Job: tow the moving end of an energy chain along with the bridge of a gantry robot.

Datum is the guide rail's centre line (x, outward) and the bridge's front face (y, backward). The bridge's saddle has a flat top that ends at x = 115 mm, with two M6 threads at (55, 140) and (95, 140). The chain's end tab has its top level with the saddle's top. It has two M5 threads at (162, 157) and (190, 157), and the chain is 118 mm wide, centred on x = 176.

Allow 100 N at the tab, downward or along the travel, for the weight of chain and leads and for hard stops. The space above is free, but the bridge's end comes to x = -17. Dry indoor air; fitters' hands and cables come near the edges. 50 a year.

Both faces lie at one level, so a flat strip bridges them and no bend is needed. It is laser-cut from 6 mm S235, 185 x 70 mm, and reaches from x = 40 to 225.

The chain's screws are 61 mm outside the saddle's edge. There 100 N downward gives 6.1 N m on a 70 x 6 mm section, which is 15 MPa, and the tip moves a few hundredths of a millimetre. A pull along the travel turns the arm about its two M6 screws; 40 mm apart, they take about 200 and 300 N.

The holes are 6.6 mm for the M6 screws and 6 mm for the M5, which leaves room to line the chain up. Corners have 5 mm radii and the plate is tumbled, since hands and cables touch its edges. Zinc plating protects it.

The part in build123d (millimetres):

```python
"""Chain arm. Reaches out from the top of the right saddle to the X chain's moving end."""

from build123d import *

CLEAR = {4: 4.5, 5: 5.5, 6: 6.6, 8: 9, 14: 16}
CHAIN_TAB = 24
CHAIN_SCREWS = 28
X_CHAIN_X, X_CHAIN_END, ARM, ARM_SCREWS = 176, 145, (40, 225, 105, 175, 6), ((55, 140), (95, 140))
DOWN = (0, 0, -1)
UNDER = (Align.CENTER, Align.CENTER, Align.MAX)
SIDES = (-1, 1)


def facing(points, way):
    """A place at each point, with its z pointing that way."""
    return [Location(Plane(p, z_dir=way)) for p in points]


def drill(points, way, d, depth):
    """Holes into the face that looks that way."""
    with Locations(*facing(points, way)):
        Cylinder(d / 2, depth, align=UNDER, mode=Mode.SUBTRACT)


def patch(x0, x1, y0, y1, r=0, mode=Mode.ADD):
    """A rectangle between these limits in the open sketch."""
    with Locations(((x0 + x1) / 2, (y0 + y1) / 2)):
        if r:
            RectangleRounded(abs(x1 - x0), abs(y1 - y0), r, mode=mode)
        else:
            Rectangle(abs(x1 - x0), abs(y1 - y0), mode=mode)


with BuildPart() as arm:
    with BuildSketch():
        patch(*ARM[:4], 5)
    extrude(amount=ARM[4])
    drill([(x, y, 0) for x, y in ARM_SCREWS], DOWN, CLEAR[6], ARM[4])
    drill([(X_CHAIN_X + s * CHAIN_SCREWS / 2, X_CHAIN_END + CHAIN_TAB / 2, 0) for s in SIDES], DOWN, 6, ARM[4])

result = arm.part
```
